Job: the removable lower front of a floor-standing cooling machine, 200 a year. Two fans draw 2400 m3/h of room air through it into a condenser, and it must keep a 12 mm finger out. It comes off monthly so that the coil can be brushed.

Datum is the middle of the opening's lower edge. The opening is 550 mm wide between posts and 956 mm high. Four M5 bosses sit at 250 mm left and right, 65 and 933 mm up. Their faces lie 1.2 mm behind the posts' front faces, with which the panel should end flush.

The condenser's fins span 165 mm to each side, from 60 to 780 mm up. Its casing starts 4 mm behind the posts' front faces, over the middle 420 mm and from 48 to 791 mm up, so nothing may stiffen the panel there. Indoors, wiped with wet cloths.

Sheet of 1.2 mm fills the step between bosses and posts, and stainless 304 stands the wet cloths. Since the casing leaves only 2.8 mm behind the sheet, stiffness has to come from the edges: all four are folded back by 12 mm. At 544 x 953 mm the panel keeps 3 mm to each post.

The air passes 37 x 64 square holes of 9 mm, pitched 12.8 x 13 mm. A 12 mm finger can't enter, and 49% of the field is open. The holes add up to 0.192 m2, but only 25 x 53 of them, 0.107 m2, face the fins. The others lie before the casing's rim or beyond it and bring the fins little air, so 0.67 m3/s flows through at about 6 m/s.

Those beyond the rim do harm: they open into the machine, where the fans blow their warm air. Some of it comes out at the front and is drawn in again, though the condenser should get room air. The mesh must shrink to the 25 x 53 holes before the fins, with plain sheet around them, and a soft foam strip on the casing's rim must close the gap to the sheet.

With 2368 holes, punching beats the laser: a tool that cuts four squares at once needs about 600 strokes. The cut edges are then brushed round, as the panel is handled every month. Four 5.5 mm holes take the M5 screws.

The part in CadQuery (millimetres):

```python
"""Grille panel. The origin is the middle of its outer face, 476.5 above the middle of the opening's lower edge; y runs up and z out of the machine.
Constants that end in _Z are heights above the floor."""

import cadquery as cq

WIDTH = 650
SKIRT_Z = 85  # lower edge of posts and panels
POST = 50
BAY_W = WIDTH - 2 * POST
FRONT_RAIL_Z = 1041
CLEAR = {3: 3.4, 4: 4.5, 5: 5.5, 6: 6.6, 8: 9}  # clearance holes, ISO 273 medium
SKIN_T, PANEL_DEEP, GAP = 1.2, 12, 3
PANEL_W = BAY_W - 2 * GAP
GRILLE_H = FRONT_RAIL_Z - GAP - SKIRT_Z
GRILLE_MID = SKIRT_Z + GRILLE_H / 2
MESH, MESH_PITCH, MESH_COUNT, MESH_Z = 9, (12.8, 13), (37, 64), 587
SCREW_INSET = 25  # from a post to a panel's screw
GRILLE_SCREWS_Z = (150, 1018)


def fold(plane, span, deep, t, width):
    """A folded strip whose section lies in the plane, with an inside radius of one thickness."""
    s = span / 2
    return (
        cq.Workplane(plane)
        .moveTo(s, -deep)
        .lineTo(s, -2 * t)
        .tangentArcPoint((s - 2 * t, 0), relative=False)
        .lineTo(-s + 2 * t, 0)
        .tangentArcPoint((-s, -2 * t), relative=False)
        .lineTo(-s, -deep)
        .lineTo(-s + t, -deep)
        .lineTo(-s + t, -2 * t)
        .tangentArcPoint((-s + 2 * t, -t), relative=False)
        .lineTo(s - 2 * t, -t)
        .tangentArcPoint((s - t, -2 * t), relative=False)
        .lineTo(s - t, -deep)
        .close()
        .extrude(width / 2, both=True)
    )


def tray(w, h, deep, t):
    """A sheet with its outer face on z = 0 and four flanges toward -z, notched at the corners."""
    return fold("XZ", w, deep, t, h - 4 * t).union(fold("YZ", h, deep, t, w - 4 * t))


def panel_screws(bay, heights, middle):
    return [(s * (bay / 2 - SCREW_INSET), z - middle) for z in heights for s in (-1, 1)]


def grille():
    screws = (
        cq.Workplane("XY")
        .pushPoints(panel_screws(BAY_W, GRILLE_SCREWS_Z, GRILLE_MID))
        .circle(CLEAR[5] / 2)
        .extrude(-PANEL_DEEP)
    )
    centre = (0, MESH_Z - GRILLE_MID, 0)
    field = (MESH_PITCH[0] * MESH_COUNT[0], MESH_PITCH[1] * MESH_COUNT[1])
    window = cq.Workplane("XY", origin=centre).rect(*field).extrude(-SKIN_T)
    mesh = (
        cq.Workplane("XY", origin=centre)
        .rect(*field)
        .rarray(*MESH_PITCH, *MESH_COUNT)
        .rect(MESH, MESH)
        .extrude(-SKIN_T, clean=False)
    )
    return tray(PANEL_W, GRILLE_H, PANEL_DEEP, SKIN_T).cut(screws).cut(window).union(mesh)


result = grille()
```
